- Function: the fixed top of a control box on a drum lifter. It must shed wiping liquid and still let the cover come off.
- Datum: the rear face of the box's back wall, at its top edge, mid-width.
- Back wall: 1.5 mm stainless sheet; the lid rests on its top edge.
- Cover: 144 mm wide outside, its front 79 mm forward of the datum, its top edge 1.5 mm below it. To come off, it drops 7 mm and then pulls forward.
- Two M12 bulkhead elbows stand on the lid, 60 mm forward, 32 mm to the left and 30 mm to the right.
- Daily wiping with alcohol; visible from all sides.
- 20 made each year.

Liquid must not run into the joint between lid and cover, so the lid overhangs and turns down over it. It is 148 mm wide and 81 mm deep, with lips on the front and both sides. Between lip and cover 0.5 mm stays free.

The lips' height comes from the way the cover leaves. They are 9 mm high and overlap the cover by 6 mm. When the cover drops 7 mm, it clears them by 1 mm and can be pulled forward. Lips 2 mm longer would trap it.

Laser-cut 1.5 mm sheet of stainless 304 with three folds suits 20 a year and needs no tool. It matches the back wall, to which its rear edge is welded. The front lip runs the full width and the side lips end 0.3 mm behind it, but this closes the corners only below the bends. Above them, folding leaves a notch 3.8 mm wide, deep and high in each front corner, open from above over the cover's edge, where liquid would run into the joint. Both notches are therefore filled by TIG welding over a copper backing and dressed flush inside and out. Two 12.4 mm holes take the elbows.

CAD program (CadQuery, mm):

```python
"""Box lid. x points right, y to the rear, z up; the brief's datum lies at (0, -15, 571.5)."""

import cadquery as cq

TUBE = 30
HALF = TUBE / 2
SHEET, BEND_R = 1.5, 1.5
BEND = SHEET + BEND_R
BOX_W = 144
BOX_FRONT = -94
BOX_TOP = 573
LID_LIP = 9
LID_OVER = 2
LID_ELBOWS = ((-32, -75), (30, -75))
BULKHEAD = (12, 1)


def block(x0, x1, y0, y1, z0, z1):
    return cq.Workplane("XY", origin=(x0, y0, z0)).box(x1 - x0, y1 - y0, z1 - z0, centered=False)


def rounded(side, front, top, r):
    """A block down to the lip's edge; its front and side bends meet at a mitre."""
    body = block(-side, side, front, -HALF, lip, top)
    sides = body.edges("|Y and >Z").fillet(r)
    return sides.intersect(body.edges("|X and >Z and <Y").fillet(r))


side, front, lip = BOX_W / 2 + LID_OVER, BOX_FRONT - LID_OVER, BOX_TOP - LID_LIP
notch = BEND + 0.8  # the corners are welded down to here

lid = rounded(side, front, BOX_TOP, BEND).cut(
    rounded(side - SHEET, front + SHEET, BOX_TOP - SHEET, BEND_R)
)

# below the bends, a gap parts the side lips from the front lip
lid = lid.cut(block(-side, side, front + SHEET, front + SHEET + 0.3, lip, BOX_TOP - notch))

elbows = (
    cq.Workplane("XY", origin=(0, 0, BOX_TOP))
    .pushPoints(LID_ELBOWS)
    .circle((BULKHEAD[0] + 0.4) / 2)
    .extrude(-SHEET)
)

result = lid.cut(elbows)
```
